The stator core of an 850 W servo motor is 37.5 mm long and built from identical sheets.

- The core sits in an aluminium frame with a 120 mm bore. It must pass 13.8 N m to the frame at up to 130 °C.
- Inside it turns a rotor 70.9 mm across with ten magnet poles, which give about 0.9 T in the air gap. Top speed is 3,000 rpm, or 250 Hz in the iron.
- Twelve coils are needed, one round each tooth, with 74 turns of two 0.56 mm wires in hand. A winding needle lays them from the bore.
- Film 0.25 mm thick lines every slot.
- 3,000 motors a year.

Sheets of 0.5 mm M400-50A suit 250 Hz, and 75 of them make the core. That is 225,000 a year, which pays for a progressive die: it pierces slots and bore, then blanks the rim.

The bore is 72, which leaves 0.55 mm of air. Each tooth gathers the flux of 18.8 mm of bore. With a width of 11 it carries 0.9 × 18.8 / 11, or about 1.5 T. The yoke takes half of that flux each way, so 5.7 mm behind the slots is enough.

Behind the tooth tips a slot has about 187 mm², and two coil sides fill 73 of it with copper. The rest is for film, wire coating and the needle's path. The slot's mouth is 3 mm wide, so that needle and wire can pass.

The rim is 120.2, for a shrink fit without a key. Even at 150 °C the frame outgrows the core by only 0.18 mm, so the core is still held.

The model, in CadQuery:

```python
"""Stator lamination."""

import math
import cadquery as cq

SHEET_T = 0.5
STATOR_D, STATOR_BORE_D, SHRINK_FIT = 120, 72, 0.2
SLOTS, TOOTH_W, SLOT_MOUTH, SHOE_X, YOKE_X = 12, 11, 3, 38.5, 52.5


def polar(r, angle):
    return (r * math.cos(math.radians(angle)), r * math.sin(math.radians(angle)))


def slot_corners():
    """One half-closed slot, between the tooth on +x and the next."""
    half = 180 / SLOTS
    along = lambda x, y: (x * math.cos(math.radians(half)) - y * math.sin(math.radians(half)), x * math.sin(math.radians(half)) + y * math.cos(math.radians(half)))
    other = lambda x, y: polar(math.hypot(x, y), 2 * half - math.degrees(math.atan2(y, x)))
    side = [along(STATOR_BORE_D / 2 - 2, -SLOT_MOUTH / 2), along(STATOR_BORE_D / 2 + 1.3, -SLOT_MOUTH / 2), (SHOE_X, TOOTH_W / 2), (YOKE_X, TOOTH_W / 2)]
    return [*side, (YOKE_X, YOKE_X * math.tan(math.radians(half))), *[other(*p) for p in reversed(side)]]


lamination = (
    cq.Workplane("XY")
    .circle((STATOR_D + SHRINK_FIT) / 2)
    .circle(STATOR_BORE_D / 2)
    .extrude(SHEET_T)
)

slot = cq.Workplane("XY").polyline(slot_corners()).close().extrude(SHEET_T)
for i in range(SLOTS):
    lamination = lamination.cut(slot.rotate((0, 0, 0), (0, 0, 1), i * 360 / SLOTS))

result = lamination
```
